If the control fails, a router's 64 kg head may run to the end of its beam at 25 m/min with 600 N of drive still pushing. Two of these blocks on the beam hold rubber buffers; a third on the head strikes them. That makes 360 a year.

Measured from the beam's lower front edge:
- Beam face and head plate are 40 mm apart, face to face.
- Both have tapped M6 holes, 70 and 110 mm up.
- Buffer: 20 mm across, 940 N/mm, with an M6 stud, its axis 90 mm up and 20 mm from the face, along the travel.
- Guide blocks pass up to 54 mm high. Nothing may stand above 140 mm.
- The block on the head must also pass an inductive switch, 110 mm up, whose face is 5 mm out from the beam. This is the head's home switch, an M12 that reaches 6 mm, and the block must trip it.

The head carries ½ x 64 x 0.417² = 5.6 J. With the motor still pushing, one buffer takes that at about 3.9 kN, which is the block's load.

One shape can serve all three places if it is 32 mm deep. On either face it then ends 8 mm short of the other, and the striker covers the buffer's whole 20 mm. It also passes the switch at 3 mm, but not with plain metal: the upper screw's counterbore, 11 mm across, opens at the same 110 mm. The screw's head lies 4 mm down in it, 7 mm from the switch, which may therefore trip late or drop out. The beam's designer is therefore asked to put the switch's M12 hole 20 mm lower, at 90 mm up, where 29 mm of plain face between the two counterbores passes it, still at 3 mm. The block runs from 62 to 138 mm up, clear of the guide blocks.

It is milled from 6061, 20 mm thick along the travel, with the buffer's M6 thread right through. Two M6 screws sit above and below that thread, their heads sunk 10 mm deep. The force acts 20 mm from the face and tips the block about its edge, 10 mm from the screws. Each is pulled with 3,900 x 20 / (2 x 10) = 3.9 kN, well below an M6's clamping force of about 9 kN. Friction alone, about 0.15 x 18 = 2.7 kN, does not keep the block from sliding: it may shift by up to 0.6 mm, until the screws bear in their 6.6 mm holes. Each then takes 2 kN across, about 100 MPa, which an M6 of class 8.8 stands easily. The block is plain and symmetrical across its thickness, so it fits at either end.

The part in FreeCAD (millimetres):

```python
"""Y stop."""

import FreeCAD as App
import Part
from FreeCAD import Vector

STOP_T = 20
Y_STOP_L = 32
Y_STOP_Z = (62, 138)
Y_BUFFER_Z = 90
CLEARANCE = {3: 3.4, 4: 4.5, 5: 5.5, 6: 6.6, 8: 9, 10: 11}
COUNTERBORE = {4: 8, 5: 10, 6: 11, 8: 15, 10: 18}
EX, EY = Vector(1, 0, 0), Vector(0, 1, 0)


def about(size, middle=0):
    return middle - size / 2, middle + size / 2


stop = Part.makeBox(Y_STOP_L, STOP_T, Y_STOP_Z[1] - Y_STOP_Z[0], Vector(0, -STOP_T / 2, Y_STOP_Z[0]))

y_stop_holes = []
for z in about(40, Y_BUFFER_Z):
    mouth = Vector(Y_STOP_L, 0, z)
    y_stop_holes.append(Part.makeCylinder(CLEARANCE[6] / 2, Y_STOP_L, mouth, -EX))
    y_stop_holes.append(Part.makeCylinder(COUNTERBORE[6] / 2, 10, mouth, -EX))

# threads are plain, at their major diameter
y_stop_holes.append(Part.makeCylinder(6 / 2, STOP_T, Vector(20, STOP_T / 2, Y_BUFFER_Z), -EY))

for hole in y_stop_holes:
    stop = stop.cut(hole)

result = stop.removeSplitter()
Part.show(result)
```
